A crossed roller bearing is filled through a radial hole in its outer ring, and this part closes that hole and completes the raceway, with each passing roller pressing on it with up to about 0.2 kN. Measured from the bearing's axis in the plane of the rollers, the hole is 6 mm wide from the ring's bore at 25.5 mm to a step at 33.55 mm, then 7.2 mm wide to the outside at 35 mm, which sits in a close pilot bore; the raceway is a 90 degree vee with its root at 27.5 mm, and a 3 mm dowel parallel to the axis crosses the hole at 31.3 mm. The bearing is greased, and 3,000 are needed a year.

The rollers must feel no joint, so the plug is 100Cr6 like any raceway. It is turned, its vee milled, then hardened, and its shank ground to 5.995 mm for 0.005 mm of play. The final vee is ground with the plug pinned in its ring.

The dowel has to put it back exactly where it was ground. The 7 mm head, 1.2 mm thick, therefore stands 0.05 mm clear of the step when the plug is in place: it limits how far the plug can be pushed in but does not set its position. The dowel hole has a 0.3 mm lead-in at the side where the dowel enters, and 2.2 mm of steel remains between it and the vee.

A slot 1 mm wide and 0.6 mm deep takes a blade to turn the vee into line. The outer end is flat and lies at 34.8 mm, 0.2 mm below the ring's surface at its middle and 0.04 mm at its edges, so it can't touch the pilot bore.

The model, in CadQuery:

```python
"""Loading plug. Lies along +x from the bearing's centre. It is pinned in while the raceway is ground, so its share of the vee is flush; a blade in the slot clocks it."""

import math
import cadquery as cq

UNIT_D = 70
FINE_EDGE = 0.2
LEAD_IN = 0.3
OUTER_BORE = 51
ROLLER_D = 3.5
ROLLER_PCD = 50
RELIEF_W = 0.7
RELIEF_DEPTH = 0.1
VEE = ROLLER_D / math.sqrt(2)
PLUG_D = 6
PLUG_PLAY = 0.005
PLUG_SET_BACK = 0.2
PLUG_HEAD_D, PLUG_HEAD_H, PLUG_SLOT_W, PLUG_SLOT_DEPTH = 7, 1.2, 1, 0.6
PLUG_SEAT_D = 7.2
PLUG_END_R = UNIT_D / 2 - PLUG_SET_BACK
PIN_D = 3
PIN_R = 31.3


def vee_outline(land_r, z, way):
    """A 90 degree raceway with its relief groove, from the rear up; way is 1 in the outer ring and -1 in the inner."""
    root = ROLLER_PCD / 2 + way * VEE
    mouth, neck = abs(root - land_r), RELIEF_W / 2
    lower = [(land_r, mouth), (root - way * neck, neck), (root + way * RELIEF_DEPTH, neck)]
    return [(r, z - h) for r, h in lower] + [(r, z + h) for r, h in reversed(lower)]


# The head stops it just past its place
bore, shoulder = OUTER_BORE / 2, PLUG_END_R - PLUG_HEAD_H
part = (
    cq.Workplane("YZ", origin=(bore, 0, 0))
    .circle((PLUG_D - PLUG_PLAY) / 2)
    .extrude(shoulder - bore)
    .faces(">X")
    .workplane()
    .circle(PLUG_HEAD_D / 2)
    .extrude(PLUG_HEAD_H)
    .faces(">X")
    .edges()
    .chamfer(FINE_EDGE)
    .faces(">X")
    .workplane()
    .rect(PLUG_SEAT_D, PLUG_SLOT_W)
    .cutBlind(-PLUG_SLOT_DEPTH)
)

raceway = (
    cq.Workplane("XZ")
    .polyline(vee_outline(ROLLER_PCD / 2, 0, 1))
    .close()
    .revolve(360, (0, 0, 0), (0, 1, 0))
)
pin_hole = cq.Workplane("XY", origin=(PIN_R, 0, 0)).circle(PIN_D / 2).extrude(PLUG_D, both=True)
lead_in = cq.Workplane(
    obj=cq.Solid.makeCone(PIN_D / 2 + LEAD_IN, PIN_D / 2, LEAD_IN, pnt=cq.Vector(PIN_R, 0, -PLUG_D / 2))
)

result = part.cut(raceway).cut(pin_hole).cut(lead_in)
```
